In a robot's shoulder drive, this hub ties the gear's flexible cup to the main bearing and the output flange.

Depth is measured from the bearing's outer end, inward:
- bearing 100 x 150 x 20 mm; its inner ring is 122 mm across outside, and the output flange fills its bore to 6.9 mm deep;
- the cup's clamping face is at 25 mm, 64 mm across with a 32 mm hole; its thin floor starts 0.6 mm behind that face and must not be touched;
- a centre tube with a 31.96 mm spigot comes through the cup and is tapped for eight M10 screws on a 25 mm radius. Two 4 mm dowels on a 28.5 mm radius line up the holes.

Each screw pulls 40 kN. Friction must carry the drive's 802 N m peak and the 1,200 N m that a brake stop can pass, and the bearing's inner ring must be clamped. It runs in grease. 200 a year.

The clamping force decides the material. Eight screws at 40 kN press on a ring that has about 1,470 mm² left between its chamfers and holes, which is 320,000 / 1,470 = 218 MPa. C45 steel bears that with room to spare; plain aluminium would be near its limit. At a friction of 0.15 the joint holds 8 x 40 x 0.15 x 25 = 1,200 N m: half as much again as the peak, but with nothing to spare in a brake stop, so that is to be tested. That friction needs degreased faces: with grease between them it is nearer 0.1, and the joint then holds 8 x 40 x 0.1 x 25 = 800 N m, less than the peak. The gear has to be greased before the hub closes it in, so the faces of hub and cup are kept clear of that grease, degreased just before they meet and joined with anaerobic sealant.

The hub is turned and its bearing seat ground to 100.02 mm, a light press. The seat starts 7 mm deep, 0.1 mm from the output flange. The screws therefore squeeze the bearing's ring, between that flange and the hub's own 115 mm collar, before the two parts meet.

A boss 64 mm across stands 1.2 mm out of the collar, so only the cup's thick centre is touched. The 32 mm bore centres the tube. The dowel holes are 4.2 mm, because the bore already locates and the dowels only line up the screws.

The part in build123d (millimetres):

```python
"""Large output hub. z = 0 is the joint's clamp face, 18 mm outside the bearing's outer end; z runs inward."""

import math
from types import SimpleNamespace
from build123d import *

BALL_W = 7
FLANK_SLOPE = math.tan(math.radians(15))  # of the V clamps that join the robot's links; no size of the hub rests on it
OUTPUT_DOWEL_PLAY = 0.2


def joint_size(**sizes):
    """A joint's sizes, with the depths of its drive worked out from the clamp face (z = 0) inward."""
    j = SimpleNamespace(**sizes)
    j.root_r, j.root_t, j.collar_r = j.lip_r - j.flank, j.lip_t + j.flank * FLANK_SLOPE, j.r - j.band_t
    j.face = j.half + 0.5
    j.retainer_z = j.face + 0.5
    j.head_z = j.retainer_z + j.front_d
    j.bearing_z = j.head_z + j.front_d
    j.bearing_end = j.bearing_z + j.bearing_w
    j.hub_z = j.bearing_z + round(j.bearing_w / 3)
    j.shoulder_z = j.bearing_end + j.step
    j.rim_z = j.head_z + j.front_l + 2 * j.front_d
    j.cup_z = j.shoulder_z + 1
    j.tube_z = j.cup_z + j.boss_t
    j.recess_z = j.tube_z + j.tube_flange - 0.5 - j.output_l
    j.spline_z = j.cup_z + j.cup_l
    j.spline_end = j.spline_z + j.spline_w
    j.pilot_l = j.cord + 3
    j.v_ring_z = j.spline_z - 1.5 * j.v_ring
    j.front_ball = j.spline_end + 2.5
    j.stack_z = j.front_ball + BALL_W + 3.5
    j.web_end = j.stack_z - j.winding - 1
    j.coil_r = j.stator_r - 1.8
    j.stack_end = j.stack_z + j.stack
    j.shield_z = j.stack_end + j.winding + 1
    j.wall_end = j.shield_z + SHIELD_SPIGOT
    j.brake_z = j.shield_z + j.shield_t
    j.rear_ball = j.brake_z - 1.5 - BALL_W
    j.disc_end = j.brake_z + round(0.55 * j.brake_t)
    j.board_z = j.brake_z + 3 + j.standoff
    j.sink_end = j.board_z - 0.8 * GAP_PAD
    j.ring_end = j.board_z - 3
    j.shaft_end = j.ring_end - 2
    j.tube_end = j.shaft_end + 0.4
    j.liner_r = j.tube_bore - 1
    return j


OUTPUT_SCREWS = 8
SHIELD_SPIGOT = 3
GAP_PAD = 2.5
WIDE_BOARD = dict(board_r=55, board_flat=38, standoff_at=50, output_track=16.5, motor_track=26, terminal_y=42.5, terminal_pitch=13.2, sink_l=40,
                  port_ends=[(45, -14.4), (45, -21.6), (36, -32)], brake_end=(34, -2))
LARGE = joint_size(
    name="Large", r=90, reach=148, port=112, wall=7, port_rim=22, half=7, band_t=1.5, band_wall=2, lip_r=77, lip_t=3, flank=3.5, pilot_r=65.5, port_r=63,
    pin_d=5, pin_l=14, pin_r=70, collar_d=5, collar_l=20, collar_at=82.5, front_d=5, front_l=40, front_n=12, front_r=81.5, flange_r=86.2,
    case_r=72, case_bore=66, bearing_ri=50, bearing_ro=75, bearing_w=20, step=4, journal_r=57.5, seal_r=65, seal_w=7,
    gear=40, spline_r=67.5, spline_w=17, spline_d=6, spline_l=35, spline_at=60, cord=1.5, case_web=9, pitch_r=50.8, cup_l=28.6, boss_r=32, boss_bore=16, boss_t=8.5,
    output_d=10, output_l=50, output_at=25, dowel_d=4, dowel_l=40, dowel_at=28.5, tube_flange=12, v_ring=4, tube_r=13, tube_bore=11, shaft_r=20, shaft_bore=14.5, ball_r=26,
    stator_r=57.5, stack=50, winding=6.5, gap_r=43.5, rotor_bore=36, slots=24, poles=28, motor_r=66,
    shield_t=8, shield_d=4, shield_l=12, shield_at=62, brake_r=45, brake_t=20, standoff=25, lead_at=50, lead_way=5, lead=4.3, harness=4.3, core_at=4,
    sink_y=46, sink_screw=25, axis_ends=[(18, -28), (6, -28), (23, 4)], wire_hole=3.75, **WIDE_BOARD, motor_nm=8.2, brake_nm=10, rated=690, peak=802, speed=120)
SMALL = joint_size(
    name="Small", r=50, reach=103.3, port=56, wall=4, port_rim=9.5, half=5.5, band_t=1.3, band_wall=1.6, lip_r=41.3, lip_t=2.2, flank=2.5, pilot_r=33.3, port_r=31.5,
    pin_d=3, pin_l=8, pin_r=36.2, collar_d=3, collar_l=12, collar_at=45, front_d=3, front_l=25, front_n=8, front_r=44.3, flange_r=47.4,
    case_r=40.7, case_bore=33.3, bearing_ri=25, bearing_ro=40, bearing_w=13, step=2, journal_r=29, seal_r=34, seal_w=4,
    gear=25, spline_r=39, spline_w=10, spline_d=3, spline_l=25, spline_at=35.3, cord=1, case_web=9, pitch_r=31.8, cup_l=21.8, boss_r=20, boss_bore=10, boss_t=5,
    output_d=6, output_l=30, output_at=15, dowel_d=3, dowel_l=26, dowel_at=17.3, tube_flange=7.5, v_ring=3, tube_r=8.5, tube_bore=7, shaft_r=12.5, shaft_bore=9.5, ball_r=18.5,
    stator_r=35, stack=18, winding=5, gap_r=25.5, rotor_bore=20, slots=18, poles=20, motor_r=40.7,
    shield_t=5.5, shield_d=2.5, shield_l=8, shield_at=37.9, brake_r=26, brake_t=11, standoff=15, lead_at=29.5, lead_way=3, lead=2.2, harness=3, core_at=2.4,
    sink_y=27, sink_screw=16, axis_ends=[(3, -21), (-3, -21), (21.5, 0.5)], wire_hole=2.15, board_r=39, board_flat=24, standoff_at=32, output_track=11.2, motor_track=17.5, terminal_y=28.5, terminal_pitch=10.4, sink_l=26,
    port_ends=[(28, -15.5), (28, -10.5), (21, -25.5)], brake_end=(13.5, 7.5), motor_nm=1.25, brake_nm=1.5, rated=112, peak=160, speed=210)
THREAD = {2.5: (0.45, 2.9, 4.5, 2), 3: (0.5, 3.4, 5.5, 2.5), 4: (0.7, 4.5, 7, 3), 5: (0.8, 5.5, 8.5, 4), 6: (1, 6.6, 10, 5),
          8: (1.25, 9, 13, 6), 10: (1.5, 11, 16, 8), 16: (2, 17.5, 24, 14)}
FLIP = Rot(180, 0, 0)


def bolt_circle(r, count, z, start=0, turn=Location()):
    return [Rot(0, 0, start + 360 * k / count) * Pos(r, 0, z) * turn for k in range(count)]


def broken(points, edge):
    """A closed outline with a lead-in chamfer on each square outside corner."""
    corners = [Vector(p) for p in points]
    hand = math.copysign(1, sum(a.cross(b).Z for a, b in zip(corners, corners[1:] + corners[:1])))
    out = []
    for before, corner, after in zip(corners[-1:] + corners[:-1], corners, corners[1:] + corners[:1]):
        a, b = corner - before, after - corner
        if edge and corner.X and a.normalized().cross(b.normalized()).Z * hand > 0.99 and min(a.length, b.length) > 2.2 * edge:
            out += [corner - a.normalized() * edge, corner + b.normalized() * edge]
        else:
            out.append(corner)
    return [(p.X, p.Y) for p in out]


def section(*points, edge=0.5):
    """Half the section of a round piece, as (radius, z)."""
    return Face(Wire.make_polygon([(r, 0, z) for r, z in broken(points, edge)]))


def bored(d, depth):
    return Solid.make_cylinder(d / 2, depth, Plane.XY.offset(-depth))


def clearance(d, depth):
    return bored(THREAD[d][1], depth)


def cut(cutter, places):
    return [place * cutter for place in places]


def output_screws(j, z):
    return bolt_circle(j.output_at, OUTPUT_SCREWS, z, turn=FLIP)


def output_dowels(j, z):
    """Pressed into the centre tube, they line up the screw holes of flexspline, hub and flange, which their pilots centre."""
    return bolt_circle(j.dowel_at, 2, z, 180 / OUTPUT_SCREWS, FLIP)


def dowel_holes(j, play=OUTPUT_DOWEL_PLAY):
    return cut(bored(j.dowel_d + play, j.spline_z), output_dowels(j, 0))


def hub_seat(j):
    return j.bearing_ri + (0.012 if j is SMALL else 0.01)


L = LARGE
j = L
grinding_stock = 0

seat = hub_seat(j) + grinding_stock
with BuildPart() as hub:
    revolve(section((j.boss_bore, j.hub_z), (seat, j.hub_z), (seat, j.bearing_end), (j.journal_r, j.bearing_end), (j.journal_r, j.shoulder_z - 0.2),
                    (j.boss_r, j.shoulder_z - 0.2), (j.boss_r, j.cup_z), (j.boss_bore, j.cup_z)), Axis.Z)
    add(cut(clearance(j.output_d, j.cup_z), output_screws(j, j.hub_z)) + dowel_holes(j), mode=Mode.SUBTRACT)

result = hub.part
```
